Close the rear end of a walk-behind tug's welded steel box, which is 432 mm wide inside, 326 mm high from its inner floor to the rim and has 4 mm bend radii at the floor; 120 are needed a year, for wet forecourts. Measured from the middle of the inner floor, a coupling plate 160 mm wide is welded to the outer face up to 278 mm and pulls rearward with up to 2,800 N, a brake-release guide with an M12 thread passes 179 mm to the far side and 244 mm up, and axle brackets inside start 208 mm out. Cooling air must enter low on the far side through two bought filter vents with M52 threads, 62 mm flanges and 62 mm ring nuts.

The wall has to close the box and pass the coupling's pull to its sides. It is a flat S235 blank, laser-cut to 431 × 326 mm with 4 mm lower corners that follow the folded tub, and is welded along the floor and both sides. A 432 mm blank would have no play in the 432 mm tub, and a tub folded half a millimetre tight would keep it out. At 431 mm the blank leaves 0.5 mm a side for the weld to bridge.

Thickness comes from the 136 mm strips beside the coupling plate. Each takes 1,400 N, and with both edges held the moment is 1,400 × 136 / 2 = 95 N·m. Over 278 mm of height, 6 mm plate sees about 57 MPa.

That moment falls to nothing halfway across the strip, 148 mm out. The two 52.5 mm vent holes sit at 140 mm, where they cost least strength. They are 78 and 153 mm up, which leaves 13 mm between the flanges for fingers on the nuts. The flanges stay 29 mm off the coupling plate. A 12.3 mm hole takes the brake release.

The part in CadQuery (millimetres):

```python
"""Rear wall. x = 0 is its outer face, and x points into the box; y points to the far side, z up from the ground, so that the box's inner floor is z = 52."""

import math
import cadquery as cq

BOX_HALF = 220
BOX_BOTTOM, BOX_TOP = 48, 378
TUB_T, WALL_T = 4, 6
FLOOR_Z, INSIDE_HALF = BOX_BOTTOM + TUB_T, BOX_HALF - TUB_T
WALL_PLAY = 0.5  # on each side, for a tub that is folded tight; the weld bridges it
GAUGE_HOLE = 52.5
VENTS = [(140, 130), (140, 205)]  # y, z on the rear wall: the air comes in here, 15 cm2
GLAND_HOLE = 12.3
AXLE_Z = 190
JOINT_Y = -160
FIRST_M, INPUT_TEETH, FIRST_TEETH = 1.5, 14, 91
FINAL_M, COUNTER_TEETH, FINAL_TEETH = 2.5, 13, 65
COUNTER_ANGLE, INPUT_ANGLE = 102, 60
FINAL_CENTRES, FIRST_CENTRES = FINAL_M * (COUNTER_TEETH + FINAL_TEETH) / 2, FIRST_M * (INPUT_TEETH + FIRST_TEETH) / 2
MOTOR_Z = 100
MOTOR_L = 203
RELEASE_ARM, RELEASE_SWING, RELEASE_T, RELEASE_Z = 60, 30, 4, 34.3  # the brake's hand release lever


def polar(r, angle, centre=(0, 0)):
    return centre[0] + r * math.cos(math.radians(angle)), centre[1] + r * math.sin(math.radians(angle))


COUNTER_AT = polar(FINAL_CENTRES, COUNTER_ANGLE)
INPUT_AT = polar(FIRST_CENTRES, INPUT_ANGLE, COUNTER_AT)
RELEASE_TIP = polar(RELEASE_ARM, 270 - RELEASE_SWING / 2)
RELEASE_AT = (round(JOINT_Y + MOTOR_Z + MOTOR_L + RELEASE_Z + RELEASE_T / 2), round(AXLE_Z + INPUT_AT[1] + RELEASE_TIP[1]))  # y, z: in line with the brake lever's tip


def end_wall():
    half = INSIDE_HALF - WALL_PLAY
    return (
        cq.Workplane("XY", origin=(0, 0, FLOOR_Z))
        .box(WALL_T, 2 * half, BOX_TOP - FLOOR_Z, centered=(False, True, False))
        .edges("|X and <Z")
        .fillet(TUB_T)
    )


def holes(d, centres):
    return cq.Workplane("YZ").pushPoints(centres).circle(d / 2).extrude(WALL_T)


result = end_wall().cut(holes(GAUGE_HOLE, VENTS)).cut(holes(GLAND_HOLE, [RELEASE_AT]))
```
